A floor-scrubbing robot's cover is held by M6 screws that pass upwards through hollow frame beams. The part needed keeps each screw from crushing its beam.

- Beam: square steel tube, 25 mm outside, 2 mm wall, lying level. Datum: its lower outer face, on the screw's axis.
- The screw enters from below through a washer 17 mm across and 3 mm thick, which bears at the datum face.
- The cover's bracket sits on the beam's upper face, at 25 mm.
- Cover and frame are both weldments. The screw needs 2.5 mm of play all round.
- The lower wall may be opened as far as the washer still covers. The upper wall gets only the screw's clearance hole.
- Clamping force: up to 8 kN.
- Indoor, wet; the frame is welded and coated.
- 80 a year.

The clamping force has to reach the upper wall without bending the lower one, so a short steel tube fills the beam. An M6 screw with 2.5 mm of play all round needs an 11 mm bore. A 2.5 mm wall makes the outside 16 mm, which the 17 mm washer covers when centred; at full play it still covers the bore.

The length is 23 mm: the beam's 25 mm less its upper wall. One end stands against the inside of that wall and the other ends flush with the lower face, where the washer bears on it. The section is π/4 × (16² − 11²) = 106 mm², so 8 kN gives 75 MPa, well within S235.

It is sawn from tube with square ends and needs no other machining. Mild steel welds to the beam and is coated with it. The weld runs round the sleeve's lower end, under the washer, so it is ground flush with the beam's lower face before coating.

The model, in CadQuery:

```python
"""Beam sleeve. Stands against the inside of a beam's upper wall and is welded into its lower one, so that a screw of the cover clamps solid metal."""

import cadquery as cq

TUBE = 25
TUBE_WALL = 2
SLEEVE_WALL = 2.5
SHELL_HOLE = 11
BEAM_SLEEVE = (SHELL_HOLE + 2 * SLEEVE_WALL, SLEEVE_WALL, TUBE - TUBE_WALL)


def make_ring(outside, bore, height):
    return cq.Workplane("XY").circle(outside / 2).circle(bore / 2).extrude(height)


size = BEAM_SLEEVE

d, wall, length = size

result = make_ring(d, d - 2 * wall, length)
```
